- Purpose: stops a cabinet door flush when it shuts, and carries the switch that reports it shut.
- Datum: the floor plate, and the rear edge of the shut door.
- Door: its bottom flange is 1.5 mm thick, starts 3 mm above the floor, and must stop at the datum edge. The stop is centred 491 mm from the hinge axis.
- Switch: 36 x 13 mm and 13.5 high, held by two M3 x 16 screws 22 mm apart. Its centre is 12 mm behind the datum edge.
- Magnet: in the door, 7 mm from the switch, face to face; its field must reach the switch.
- Room: a ram base starts 25 mm behind the datum edge, but only 25 mm or more to the side of the stop's centre.
- Load: a door of about 4 kg, shut by hand.
- Needed: 120 a year, among glue and solvent.

One short piece of angle does both jobs: an upright face for the door and a flat seat for the switch. It is 20 x 20 x 3 mm, 40 long, sawn from 304 bar and welded to the floor.

The door's flange strikes the upright 3 to 4.5 mm above the floor, just over the flat leg, where the angle hardly bends. The upright goes on to 20 mm and so stands in front of the whole switch, whose top is at 16.5.

The upright lies between magnet and switch. Austenitic stainless lets the field through; carbon steel would shunt it.

Two M3 threads, 22 mm apart, go through the flat leg 12 mm behind the door face. A 16 mm screw takes 2.5 mm of thread there and ends 0.5 mm above the floor.

The part in OpenSCAD (millimetres):

```openscad
// Door stop.

$fn = 96;
eps = 0.01;

ANGLE = 20;
ANGLE_WALL = 3;
DOOR_STOP_L = 40;
DOOR_SWITCH_HOLES = [-22 / 2, 22 / 2];
DOOR_SWITCH_Y = 12;

module angle_bar(length, leg = ANGLE) {
    translate([-length / 2, 0, 0]) {
        cube([length, leg, ANGLE_WALL]);
        cube([length, ANGLE_WALL, leg]);
    }
}

difference() {
    angle_bar(DOOR_STOP_L);
    for (x = DOOR_SWITCH_HOLES)
        translate([x, DOOR_SWITCH_Y, -eps])
            cylinder(d = 3, h = ANGLE_WALL + 2 * eps);
}
```
